At the front of a small brass telescope, a lens has to be held square and central, and be removable for cleaning. Distances are from the barrel's front end.

- The barrel is 30 mm outside. Its end is threaded inside, 28.5 x 0.5 mm, for a depth of 7 mm; beyond that the bore is 28 mm.
- The lens is a cemented pair, 25 mm in diameter and 6.6 mm thick at the middle. Both faces bulge, the front one to a radius of 54.3 mm and the back one to 175.6 mm.
- A threaded ring, 26 x 0.5 mm, 3 mm long and 23.5 mm in bore, holds the lens from the front.
- The ring's 23.5 mm opening must not be narrowed.
- Fingers will touch the front, so the glass must lie below the rim.
- 1,000 a year, indoors.

The cell is turned from brass C360 tube. It screws into the barrel by a nipple 6 mm long, with a relief behind the thread so that the shoulder pulls up square.

The head is 32 mm across, which covers the barrel's end and gives the fingers a 1 mm step. It stands 5 mm forward.

The lens drops into a 25.1 mm bore, against a ledge 4 mm inside the barrel's end. The ledge is open to 23.5 mm, the same as the ring, and so supports the lens on a rim 0.75 mm wide. Sinking the lens this far puts the middle of the glass about 2.8 mm behind the front rim, and the holding ring 1 mm behind it.

The thread for the ring runs 5.2 mm deep. Where it passes the outer relief, the wall is down to 0.8 mm, which is enough for a ring tightened by hand.

The model, in CadQuery:

```python
"""Objective cell."""

import cadquery as cq

EDGE = 0.3  # broken edges
FINE = 0.5  # pitch of the telescope's threads
BARREL_M = 28.5
NIPPLE_L = 6
RELIEF_D = 27.6
RELIEF = 1.5
CELL_D = 32
CELL_L = 5
APERTURE, LENS_SEAT_D, LENS_SEAT_L, LENS_SEAT_DEEP = 23.5, 25.1, 3, 9
RETAINER_M = 26
RETAINER_THREAD = 5.2


def turned(*corners):
    """A half section of (diameter, z), revolved about z."""
    return (
        cq.Workplane("XZ")
        .polyline([(d / 2, z) for d, z in corners])
        .close()
        .revolve(360, (0, 0), (0, 1))
    )


seat, thread, core = CELL_L - LENS_SEAT_DEEP, CELL_L - RETAINER_THREAD, RETAINER_M - FINE

result = turned(
    (APERTURE, -NIPPLE_L),
    (BARREL_M - 2 * 0.4, -NIPPLE_L),
    (BARREL_M, -NIPPLE_L + 0.4),
    (BARREL_M, -RELIEF),
    (RELIEF_D, -RELIEF),
    (RELIEF_D, 0),
    (CELL_D - 2 * EDGE, 0),
    (CELL_D, EDGE),
    (CELL_D, CELL_L - 0.5),
    (CELL_D - 2 * 0.5, CELL_L),
    (RETAINER_M, CELL_L),
    (RETAINER_M, thread),
    (core, thread),
    (core, seat + LENS_SEAT_L),
    (LENS_SEAT_D, seat + LENS_SEAT_L),
    (LENS_SEAT_D, seat),
    (APERTURE, seat),
)
```
